In a mixer cartridge, cold, hot and mixed water cross from one flat face to the next through three ports. This seal keeps them apart. The upper one of two also acts as the spring that presses two ceramic discs together, with about 150 N.

Datum: cartridge axis.
- Round ports of 4.5 mm at radius 6.2 mm, at -45° and +45°.
- An oblong port, 5.4 mm wide and 10.6 mm long, centred 4.8 mm out at 180°, its length square to the radius.
- Round each port the cartridge's base has a pocket, 1.6 mm larger all round and open to the port. From its floor to the opposite face is 2.4 mm.
- Grooves 1.7 mm wide join the pockets through the axis. From their floor to the opposite face is 1.2 mm.
- Water to 70 °C, 16 bar in test.
- Two per tap: 80,000 a year.

Three separate rings would be easy to lose or misplace, so they are one piece of EPDM, which stands hot water. Compression moulding suits it: both ends are flat and it parts at one of them.

Each ring is 3 mm high in 2.4 mm of room, a squeeze of 20%. Its outer edge lies 1.7 mm from the port's edge, 0.1 mm more than the pocket's, so the pocket pinches it and holds it during assembly. Its inner edge starts 0.25 mm outside the port. Rubber keeps its volume: a section 1.45 mm wide becomes 1.45 × 3 / 2.4 = 1.8 mm, and bulges only about 0.2 mm into the port.

Three webs, 1.5 mm wide and 1 mm high, join the rings at the axis. They lie loose in their grooves and add nothing to the spring force. That force is an estimate and needs measuring.

CAD program (CadQuery, mm):

```python
"""Ring seal."""

import cadquery as cq

PORT_D, MIXED_X, MIXED_W, MIXED_RUN = 4.5, -4.8, 5.4, 5.2  # two round inlets and an oblong port for the mixed water
INLET_R, INLET_ANGLES = 6.2, (-45, 45)  # cold and hot
SEAL_IN = 0.25
SEAL_OUT = 1.7
SEAL_H = 3
WEB = (1.5, 1)


def ports(grow=0):
    """The three ports, larger all round, as high as the seal."""
    width = MIXED_W + 2 * grow
    return (
        cq.Workplane("XY")
        .polarArray(INLET_R, INLET_ANGLES[0], INLET_ANGLES[1] - INLET_ANGLES[0], 2)
        .circle(PORT_D / 2 + grow)
        .pushPoints([(MIXED_X, 0)])
        .slot2D(MIXED_RUN + width, width, 90)
        .extrude(SEAL_H)
    )


def spoke(reach, angle):
    """A spoke from the axis to the middle of a port."""
    width, height = WEB
    return (
        cq.Workplane("XY")
        .center(reach / 2, 0)
        .slot2D(reach + width, width)
        .extrude(height)
        .rotate((0, 0, 0), (0, 0, 1), angle)
    )


# Three joined rings, pinched in their pockets; the upper seal is also the spring that presses the discs together
seal = ports(SEAL_OUT).union(spoke(-MIXED_X, 180))
for angle in INLET_ANGLES:
    seal = seal.union(spoke(INLET_R, angle))
seal = seal.cut(ports(SEAL_IN))

result = seal
```
